Each end of a servo motor's stator stack needs a piece that keeps the windings off the iron and guides the wire. Both ends take the same piece: 12,000 a year.

Datum: the stack's end face and axis, with a tooth at 0 degrees.

- The stack has twelve teeth, 6 mm wide. Bore 41.5 mm, slot bottoms at radius 37. Two 2.5 mm holes lie at radius 39.5, at 0 and 180 degrees.
- Liners 0.35 mm thick line the slots from radius 22.75 to 37. They lie against the teeth's flanks and stand 2.5 mm out of the stack at each end. The winding needle, 2 mm wide, passes between neighbouring teeth.
- Each tooth gets 38 turns of 0.8 mm wire between radii 22.6 and 35.5. They build up 1.5 mm thick at the inner end and 5 mm at the outer.
- Every third tooth belongs to one phase. The links between its coils must not touch those of the other two phases.
- Four terminal pins, 1.5 mm across and held 5 mm deep, stand at radius 37.8 on the teeth at 30, 90, 120 and 150 degrees.
- The piece must pass an 83 mm bore and stay out of the stator's bore. There are 13 mm of room along the axis.

The winding runs hot, at 200 V.

Heat, voltage and fine detail point to a flame-retardant PBT with 30% glass, injection-moulded. One mould serves both ends, so the pin bosses are on every piece.

A ring 82 mm across carries twelve caps, one over each tooth. They are 4 mm thick, with 2 mm corner radii so that the wire isn't bent sharply, and are cored from below to avoid a thick section.

Toward the bore, guards 7 mm high hold the coil, which reaches 4 + 1.5 = 5.5 mm there. On the outside a wall 2 mm thick and 11 mm high stands 37.8 - 35.5 = 2.3 mm behind the 9 mm end. It doesn't support the coil there, but stops turns that slip outward.

The links run round the outside of this wall. Two notches beside each tooth let the wire through, and their floors lie at 4.4, 6.6 or 8.8 mm according to the phase. The three phases therefore lie 2.2 mm apart in height, which leaves 1.4 mm between 0.8 mm wires. Two pegs place the piece in the stack's holes.

The part in CadQuery (millimetres):

```python
"""End insulator."""

import math
import cadquery as cq

DRAFT = 1
WIRE = 0.8
TEETH, TOOTH_W = 12, 6
PEG_CIRCLE, PEG_HOLE, PEG_L = 79, 2.5, 3
INSULATOR_D, INSULATOR_BORE, INSULATOR_T, INSULATOR_WALL, INSULATOR_H = 82, 75.6, 4, 2, 11
CAP_HOLLOW_W, CAP_HOLLOW_H = 2.4, 2  # the tooth caps are cored from below
GUARD_FROM, GUARD_T, GUARD_W, GUARD_H = 20.9, 1.3, 8.8, 7
LINK_Z, LINK_PITCH, LINK_NOTCH_W, LINK_NOTCH_Y = 4.8, 2.2, 3.4, 4  # each phase's links lie round the insulator's wall at the height of their own notches
COIL_FROM, COIL_TO, COIL_BEND_R = 22.6, 35.5, 2
PIN_CIRCLE = 75.6
PIN_D = 1.5
PIN_DEPTH = 5
PIN_BOSS_D = 3.8
PHASE_TEETH, STAR_TOOTH = (3, 4, 5), 1  # the teeth that carry the pins U, V, W and the star point


def slope(degrees):
    return math.tan(math.radians(degrees))


def polar(radius, degrees):
    return radius * math.cos(math.radians(degrees)), radius * math.sin(math.radians(degrees))


def circle_of(diameter, count, start):
    return [polar(diameter / 2, start + 360 * k / count) for k in range(count)]


PEGS = circle_of(PEG_CIRCLE, 2, 0)
TOOTH_ANGLE = 360 / TEETH
PINS = [polar(PIN_CIRCLE / 2, TOOTH_ANGLE * k) for k in (*PHASE_TEETH, STAR_TOOTH)]


def link_height(tooth):
    """Over the stack's end: where the links of this tooth's phase lie."""
    return LINK_Z + LINK_PITCH * (tooth % 3)


wall_in = INSULATOR_BORE / 2
insulator = (
    cq.Workplane("XZ")
    .polyline([(wall_in, 0), (INSULATOR_D / 2, 0), (INSULATOR_D / 2 - 0.05, INSULATOR_WALL), (wall_in + INSULATOR_WALL + 0.15, INSULATOR_WALL),
               (wall_in + INSULATOR_WALL, INSULATOR_H), (wall_in + 0.2, INSULATOR_H)])
    .close()
    .revolve(360, (0, 0, 0), (0, 1, 0))
)

# Two notches beside each tooth lead the wire in and out
half = LINK_NOTCH_W / 2
for k in range(TEETH):
    floor = link_height(k) - WIRE / 2
    wider = (INSULATOR_H - floor) * slope(DRAFT)
    for y in (-LINK_NOTCH_Y, LINK_NOTCH_Y):
        notch = (
            cq.Workplane("YZ", origin=(COIL_TO, 0, 0))
            .polyline([(y - half, floor), (y + half, floor), (y + half + wider, INSULATOR_H), (y - half - wider, INSULATOR_H)])
            .close()
            .extrude(INSULATOR_D / 2 - COIL_TO)
            .edges("|X and <Z")
            .fillet(0.4)
        )
        insulator = insulator.cut(notch.rotate((0, 0, 0), (0, 0, 1), k * TOOTH_ANGLE))

# A cap on each tooth, rounded for the wire, and a guard toward the bore
cap = (
    cq.Workplane("YZ", origin=(GUARD_FROM + GUARD_T / 2, 0, 0))
    .polyline([(-TOOTH_W / 2, 0), (TOOTH_W / 2, 0), (TOOTH_W / 2 - 0.05, INSULATOR_T), (0.05 - TOOTH_W / 2, INSULATOR_T)])
    .close()
    .extrude(wall_in + 0.5 - GUARD_FROM - GUARD_T / 2)
    .edges("|X and >Z")
    .fillet(COIL_BEND_R)
)
for k in range(TEETH):
    insulator = insulator.union(cap.rotate((0, 0, 0), (0, 0, 1), k * TOOTH_ANGLE))
guards = (
    cq.Workplane("XY")
    .polarArray(GUARD_FROM + GUARD_T / 2, 0, 360, TEETH)
    .rect(GUARD_T, GUARD_W)
    .extrude(GUARD_H, taper=DRAFT)
)
hollows = (
    cq.Workplane("XY")
    .polarArray((COIL_FROM + COIL_TO) / 2, 0, 360, TEETH)
    .slot2D(COIL_TO - COIL_FROM, CAP_HOLLOW_W)
    .extrude(CAP_HOLLOW_H, taper=3)
)
insulator = insulator.union(guards).cut(hollows)

boss = cq.Solid.makeCone(PIN_BOSS_D / 2 + 0.08, PIN_BOSS_D / 2 - 0.08, INSULATOR_H)
bosses = cq.Workplane("XY").pushPoints(PINS).eachpoint(lambda loc: boss.moved(loc))
pin_holes = (
    cq.Workplane("XY", origin=(0, 0, INSULATOR_H))
    .pushPoints(PINS)
    .circle(PIN_D / 2 + 0.05)
    .extrude(-PIN_DEPTH)
)
peg = cq.Solid.makeCone(PEG_HOLE / 2 - 0.2, PEG_HOLE / 2 - 0.08, PEG_L, cq.Vector(0, 0, -PEG_L))
pegs = cq.Workplane("XY").pushPoints(PEGS).eachpoint(lambda loc: peg.moved(loc))

result = insulator.union(bosses).cut(pin_holes).union(pegs)
```
